Four of these keep a light charging dock from sliding on a smooth floor, so 400,000 are needed a year. Each sits in a round recess in the dock's flat base, 8.4 mm across and 0.4 deep, and must hold the base 0.5 to 1 mm off the floor. The dock weighs 1.5 N, and a docked robot presses it down with 3 N more. As the robot leaves, it drags the dock along with about 1 N. The floor may be damp from mopping.

Grip is the whole job. 1 N of drag against 1.5 + 3 = 4.5 N of load needs a friction of only 0.22, which rubber gives on a clean floor with plenty to spare; the damp floor is to be tested. A bare plastic base could slide.

A plain disc is enough. It is 8 mm across, which leaves 0.2 mm all round in the recess, and the recess places it by feel. At 1 mm thick it stands 0.6 proud. Pressure is no concern: even 2 N on one foot is 0.04 MPa over its 50 mm².

I cut it from self-adhesive rubber sheet on a steel-rule die. With 0.2 mm of room all round, the adhesive takes the sideways push as well as keeping the disc from dropping out. Even the whole 1 N on one foot is only 0.02 MPa, and it lasts only while the robot leaves. Should a disc creep, the recess' edge stops it.

The part in CadQuery (millimetres):

```python
"""Dock foot."""

import cadquery as cq

FEET_D = 8
FEET_T = 1

foot = cq.Workplane("XY").circle(FEET_D / 2).extrude(FEET_T)

result = foot
```
